In the frame of a laboratory machine, this member joins a front and a rear rail, both 50 mm square, whose facing sides are 620 mm apart. Its faces must come flush with theirs. Cast brackets sit in the corners, each with 9.8 mm pegs and an M8 bolt 24 mm from the corner; the bolts go into hammer nuts of the usual kind for a 10 mm slot. Panels, a hanging robot and cable ties are fixed along it with M5 and M6 nuts of the same kind, at places that differ from copy to copy. At worst one member carries 200 N, 240 mm from its rear end, and may bend 0.2 mm there. It lives in indoor laboratory air. Each machine has twelve, so we need 240 a year.

The fixing points differ from copy to copy, so I want no drilled holes at all. A 50 mm T-slot profile in 6063-T6 takes nuts anywhere on all four sides, and one sawn length of 620 mm then serves all twelve places. The slot is 10.2 mm wide for the 9.8 mm pegs, with 3.5 mm lips over a 20.5 mm chamber in which the nuts turn.

Hollow corners and a cored middle bring the section down to 658 mm², or 1.1 kg a piece. It still has about 164,000 mm⁴. With 200 N at 240 mm from one end it bends 200 × 380² × 240² / (3 × 69,000 × 164,000 × 620) = 0.08 mm, under half of what is allowed. The bar is anodised.

CAD program (CadQuery, mm):

```python
"""Side rail."""

import math
import cadquery as cq

DEPTH = 720
PROFILE, PROFILE_R, SLOT, LIP, CHAMBER = 50, 2, 10.2, 3.5, 20.5
CORE, CORE_HOLE, WEB, CORNER_VOID = 15, 10.2, 1.6, 11.5
HALF = PROFILE / 2
SIDE_RAIL = DEPTH - 2 * PROFILE


def profile_bar(length):
    core, web = CORE / 2, WEB / math.sqrt(2)
    slot = [(SLOT / 2, HALF), (SLOT / 2, HALF - LIP), (CHAMBER / 2, HALF - LIP), (CHAMBER / 2, CHAMBER / 2 + web), (core - web, core)]
    bar = (
        cq.Workplane("XY")
        .rect(PROFILE, PROFILE)
        .extrude(length)
        .edges("|Z")
        .fillet(PROFILE_R)
    )
    groove = (
        cq.Workplane("XY")
        .polyline(slot[::-1] + [(-x, y) for x, y in slot])
        .close()
        .extrude(length)
    )
    for angle in (0, 90, 180, 270):
        bar = bar.cut(groove.rotate((0, 0, 0), (0, 0, 1), angle))
    pitch = HALF + CHAMBER / 2
    voids = (
        cq.Workplane("XY")
        .rarray(pitch, pitch, 2, 2)
        .rect(CORNER_VOID, CORNER_VOID)
        .extrude(length)
        .edges("|Z")
        .fillet(1)
    )
    core_hole = cq.Workplane("XY").circle(CORE_HOLE / 2).extrude(length)
    return bar.cut(voids).cut(core_hole)


length = SIDE_RAIL

result = profile_bar(length)
```
